Six small rollers in each hand turn the finger tendons round corners; that makes 120 a year. Each runs on a fixed steel pin of 3 mm. The tendon is a braided line 0.8 mm thick, and its centre must pass 3.5 mm from the pin's axis, midway along the roller.

The roller sits in a slot 3.4 mm wide, with a wall 4.6 mm from the pin's axis. That wall should keep a slack line from jumping off. At the most heavily loaded corner the line turns by about 68 degrees. It pulls 86 N in normal work and 171 N at most, so the pin takes 96 N, rarely 190 N. The roller makes at most one and a half turns at each grip, indoors, and nobody will oil it.

Without oil on a steel pin, acetal is the natural choice, and the shape is a plain turning job.

The groove's root has a radius of 3.1 mm, so the 0.8 mm line runs with its centre at 3.5. The groove is 1 mm wide, which guides the line without gripping it. The rim is 8.6 mm across. It leaves 0.3 mm to the slot's wall, less than half the line's thickness, so a slack line can't get past.

The roller is 3 mm wide, with 0.2 mm of play on each side, and its 3.1 mm bore runs free on the pin. Less the chamfers the bore bears on 2.4 mm: 96 / (3 × 2.4) = 13 MPa in normal work and about twice that at the limit. That is high for dry acetal. The roller turns slowly and little, but its wear is to be tested.

The model, in CadQuery:

```python
"""Guide roller."""

import cadquery as cq

TENDON_D = 0.8
GROOVE_WIDTH = 1
ROLLER = dict(arm=3.5, wheel=4.3, width=3, bore=3.1)
LEAD_IN = 0.3
FAR = 150


def groove(middle, root):
    return (
        cq.Workplane("XY", origin=(0, 0, middle))
        .circle(FAR)
        .circle(root)
        .extrude(GROOVE_WIDTH / 2, both=True)
    )


result = (
    cq.Workplane("XY")
    .circle(ROLLER["wheel"])
    .circle(ROLLER["bore"] / 2)
    .extrude(ROLLER["width"] / 2, both=True)
    .edges("%CIRCLE")
    .chamfer(LEAD_IN)
    .cut(groove(0, ROLLER["arm"] - TENDON_D / 2))
)
```
